Two thin plastic skins, 1.5 mm thick, meet edge to edge along the flanks of a drone's body. This part joins them from inside on one flank and holds the edges flush; 300 a year are needed, two per aircraft.

Datum: centre of the aircraft in the seam's plane, x outward, y forward, z up, in mm.

- The skins' outer edge runs through (103, −243), (113, −189), (124, −129), (134, −66), (144, −3), (154, 56) and (166, 106).
- Above and below the seam the skins mirror each other. Each leans inward by about 1.3 mm in its first 6 mm.
- Other joining pieces begin at y −236 and y 98.
- A hole for an arm tube in the lower skin comes up to about 8 mm below the seam, near y −110.
- The inner frame carries the flight loads. Here there is only handling, air load and −10 to 45 °C.

The joint follows a curve in plan and a lean in section, so a straight bought profile would not lie against both skins. Printed in PA12 powder, the strip takes the skins' inner surface directly and needs no tool for 300 a year.

It reaches 6 mm up and 6 mm down. That gives each skin a bond about four times its own thickness, and stays 2 mm clear of the arm tube's hole. The outside is set 0.1 mm inside the skins for adhesive. A wall of 1.2 mm is enough where only handling and air loads act, and it bends a little to follow skins that vary.

The strip ends at y −234 and y 96, 2 mm short of the next pieces, so none has to be trimmed. Since it is symmetrical about the seam, the same strip turned over fits the other flank.

The model, in CadQuery:

```python
"""Flank strip."""

import math
import cadquery as cq

ROTOR_XY = 405
FRONT_SWEEP = 42
GLUE = 0.1
SKIN = 1.5
CROWN, BELLY, ROUNDNESS = 10, 82, 36  # fullness above and below the seam
BODY_RIBS = [  # each rib runs from the nose edge to the flank
    ((0, 153), (0, -334)), ((9, 153.2), (33, -330)), ((18, 153.8), (64, -315)), ((27, 154.7), (88, -286)), ((36, 156), (103, -243)),
    ((45, 157.6), (113, -189)), ((55, 159.8), (124, -129)), ((66, 162.8), (134, -66)), ((79, 166.8), (144, -3)), ((94, 172.9), (154, 56)),
    ((112, 181.8), (166, 106)), ((134, 194.5), (183, 147)), ((159, 211.4), (204, 181)), ((185, 231), (226, 211))]
ARM_RIBS = [  # distance from the rotor axis, half width
    (232, 17.7), (199, 17), (166, 16.7), (135, 16.7), (107, 16.7), (83, 16.7), (63, 16.8), (48, 17.4), (37, 20), (29, 23.5), (23, 26), (14, 27), (0, 27)]
RIB_POINTS = 36
STRIP_H, STRIP_T = 6, 1.2  # lap of the seam strips on each skin
STRIP_ZONES = {"flank": (90, 200, -234, 96), "tail": (-120, 120, -340, -236), "nose": (-150, 150, 147, 215)}
UP = (0, 0, 1)


def zone(x0, x1, y0, y1, z0, z1):
    return cq.Workplane("XY", origin=(x0, y0, z0)).box(x1 - x0, y1 - y0, z1 - z0, centered=False)


def ease(t):
    t = min(max(t, 0), 1)
    return t * t * (3 - 2 * t)


def spline(points):
    return cq.Edge.makeSpline(points, parameters=list(range(len(points))))


def seam_edges(steps):
    """The nose edge and the flank of the seam as points x + iy, from the left rotor to the right one."""
    sweep = math.radians(FRONT_SWEEP)
    rotor, way = complex(ROTOR_XY, ROTOR_XY), complex(math.cos(sweep), math.sin(sweep))
    edges = []
    for end, side in ((0, 1), (1, -1)):
        half = [complex(*rib[end]) for rib in BODY_RIBS] + [rotor + way * complex(-run, side * width) for run, width in ARM_RIBS]
        points = [cq.Vector(-p.real, p.imag, 0) for p in half[:0:-1]] + [cq.Vector(p.real, p.imag, 0) for p in half]
        curve = spline(points)
        spots = [curve.positionAt(k / steps, mode="parameter") for k in range(steps * (len(points) - 1) + 1)]
        edges.append([complex(v.x, v.y) for v in spots])
    return edges


def swell(p, side, seam):
    """Height of the skin over the seam at p. It grows with the mean distance to the seam, so that round arms flow into the full body."""
    rays = [q - p for q in seam]
    inside = 0
    for a, b in zip(rays, rays[1:] + rays[:1]):
        turn = b / a
        inside += math.tan(math.atan2(turn.imag, turn.real) / 2) * (1 / abs(a) + 1 / abs(b))
    inside = 2 / inside
    body = (CROWN if side > 0 else BELLY) * ease((inside - 4) / 42) * ease((300 - abs(p.real)) / 160)
    return side * (math.sqrt(ROUNDNESS * inside + 1) - 1 + body)


def ribs(side):
    nose, flank = seam_edges(6)
    seam = flank + nose[::-1]
    rows = []
    for a, b in list(zip(*seam_edges(2)))[4:-4]:
        spots = [a + (b - a) * (1 - math.cos(math.pi * k / RIB_POINTS)) / 2 for k in range(RIB_POINTS + 1)]
        rows.append([cq.Vector(p.real, p.imag, swell(p, side, seam) if 0 < k < RIB_POINTS else 0) for k, p in enumerate(spots)])
    return rows


def skin(rows, side, depth=0.0):
    """The solid between the seam and the upper (1) or lower (-1) skin, depth under its outside."""
    curves = []
    for i, row in enumerate(rows):
        before, after = rows[max(i - 1, 0)], rows[min(i + 1, len(rows) - 1)]
        inward = [(after[k] - before[k]).cross(row[min(k + 1, RIB_POINTS)] - row[max(k - 1, 0)]).normalized() * side for k in range(len(row))]
        if i in (0, len(rows) - 1):
            square = (row[-1] - row[0]).cross(cq.Vector(*UP)).normalized()
            inward = [v - square * v.dot(square) for v in inward]
        points = [p + v * depth for p, v in zip(row, inward)]
        points[0].z = points[-1].z = 0
        curves.append(cq.Wire.assembleEdges([spline(points)]))
    surface = next(f for f in cq.Solid.makeLoft(curves).Faces() if f.geomType() == "BSPLINE")
    edges = sorted(surface.Edges(), key=lambda e: e.Length())
    chords = [cq.Edge.makeLine(e.startPoint(), e.endPoint()) for e in edges[:2]]
    outlines = [[*edges[2:], *chords], *[[e, c] for e, c in zip(edges, chords)]]
    caps = [cq.Face.makeFromWires(cq.Wire.assembleEdges(outline)) for outline in outlines]
    return cq.Solid.makeSolid(cq.Shell.makeShell([surface, *caps]))


def seam_strip(name):
    """A lap strip inside the seam, bonded to both skins."""
    rows = ribs(1)
    return (
        zone(*STRIP_ZONES[name], 0, STRIP_H)
        .intersect(cq.Workplane(obj=skin(rows, 1, SKIN + GLUE)))
        .cut(cq.Workplane(obj=skin(rows, 1, SKIN + GLUE + STRIP_T)))
        .mirror("XY", union=True)
    )


result = seam_strip("flank")
```
